- Links a moving torch carriage to the end of its drag chain, and pulls the chain along.
- Datum: the midpoint between two M5 threads, 18 mm apart along the travel, in the carriage's flat top deck. The deck ends about 28 mm behind them.
- The chain's end bracket is 40 long and 73 wide, centred 105 behind the datum, with its top 48.5 above the deck. Two M6 studs point up from it, 85 and 125 behind.
- The chain's near flank is 68.5 behind the datum; keep clear of it.
- In front, a roller's opening in the deck ends 12 mm from the screws.
- Loads: 30 N of drag along the travel; chain and leads weigh on it with an estimated 20 N.
- The carriage's earth wire and a 6.8 mm switch cable end here and need an M4 stud and a tie.
- 100 pieces a year.

The chain ends behind the deck and above it, so the carrier is a Z: a foot on the deck, a riser, and a shelf over the chain. One strip of 3 mm S235 with two bends does this, laser-cut and powder coated.

It is 40 mm wide, the length of the chain's bracket. The bracket hangs under the shelf with its studs through two holes, so the nuts are reached from above. The riser stands 4 mm clear of the chain's flank.

Drag is the larger load on the screws: 30 N × 105 mm = 3.2 N m, or 175 N on each at 18 mm spacing. The weight bends the foot where the deck ends: 20 × 77 / (40 × 3² / 6) = 26 MPa.

The earth stud sits 49 mm behind the screws, past the deck's edge. Paint is masked at its seat so that it makes contact. The earth reaches the carriage only through the foot, and the deck is painted too, so both are also kept bare where they meet round the M5 screws. A tapped M4 hole beside it takes the cable tie's mount.

CAD program (build123d, mm):

```python
"""X chain carrier. x runs along the travel, y to the rear and z up from the deck's top; the datum between the M5 screws is at (101, 46, 0)."""

from build123d import *

BACK = Vector(0, 1, 0)
UP = Vector(0, 0, 1)
FRONT = -BACK
DOWN = -UP
SIDES = (-1, 1)
PLATE = 6
STRIP = 3  # the sheet's thickness, and the inside radius of its bends
CLEAR = {3: 3.4, 4: 4.5, 5: 5.5, 6: 6.6, 8: 9, 10: 11}  # ISO 273 medium clearance holes
TUBE_H = 100
BEAM_Z = 1055
CARRIAGE_X = -143
TRUCK_GAP = 3
DECK_IN = TUBE_H / 2 + TRUCK_GAP
DECK_OUT = DECK_IN + PLATE
NOTCH_Y = 34
CARRIER_SCREWS = ((92, 46), (110, 46))
CHAIN_H = 35
CHAIN_W = 73
CHAIN_END = 40
CHAIN_HOLE = 20
X_TRAY_Y = 151
X_CHAIN_MOVING = (-22, 1145)
X_CARRIER_STUD = (106, 95)
CARRIER_TIE = (96, 80)


def outline(corners):
    """A flat shape through corners (x, y) or (x, y, radius)."""
    with BuildSketch() as shape:
        Polygon(*[c[:2] for c in corners], align=None)
        for x, y, radius in [c for c in corners if len(c) == 3]:
            fillet(shape.vertices().sort_by_distance((x, y, 0))[0], radius)
    return shape.sketch


def fold(start, end, back, up, t, r, high):
    """A square bend and its flange. start to end is the sharp outside corner; the sheet lies toward back and ends r + t short of it."""
    start, end = Vector(start), Vector(end)
    with BuildPart() as flange:
        with BuildSketch(Plane(start, x_dir=back, z_dir=back.cross(up))):
            with Locations((r + t, r + t)):
                Circle(r + t)
                Circle(r, mode=Mode.SUBTRACT)
            Rectangle(r + t, r + t, align=Align.MIN, mode=Mode.INTERSECT)
            if high > r + t:
                with Locations((0, r + t)):
                    Rectangle(t, high - r - t, align=Align.MIN)
        extrude(amount=(end - start).length, dir=(end - start).normalized())
    return flange.part


def chain_carrier(foot, riser_y, rise, x0, x1, end):
    """A Z of strip: its foot on z = 0, a riser from x0 to x1, and a shelf at the height rise over the chain's moving end."""
    bend = 2 * STRIP
    with BuildPart() as carrier:
        with BuildSketch():
            add(outline([*foot, (x1, riser_y - bend), (x0, riser_y - bend)]))
        extrude(amount=STRIP)
        add(fold((x0, riser_y, 0), (x1, riser_y, 0), FRONT, UP, STRIP, STRIP, rise - STRIP))
        add(fold((x0, riser_y - STRIP, rise + STRIP), (x1, riser_y - STRIP, rise + STRIP), DOWN, BACK, STRIP, STRIP, end[1] + CHAIN_W / 2 - riser_y + STRIP))
        with Locations(*[(end[0], end[1] + s * CHAIN_HOLE, rise) for s in SIDES]):
            Hole(CLEAR[6] / 2, STRIP)
    return carrier.part


end_x, end_z = X_CHAIN_MOVING
x1 = end_x - CARRIAGE_X
x0 = x1 - CHAIN_END
with BuildPart() as carrier:
    add(chain_carrier([(x0, NOTCH_Y + 2, 3), (x1, NOTCH_Y + 2, 3)], X_TRAY_Y - CHAIN_W / 2 - 4, end_z + CHAIN_H / 2 - BEAM_Z - DECK_OUT, x0, x1, ((x0 + x1) / 2, X_TRAY_Y)))
    with Locations(*CARRIER_SCREWS):
        Hole(CLEAR[5] / 2)
    with Locations(X_CARRIER_STUD, CARRIER_TIE):
        Hole(4 / 2)

result = carrier.part
```
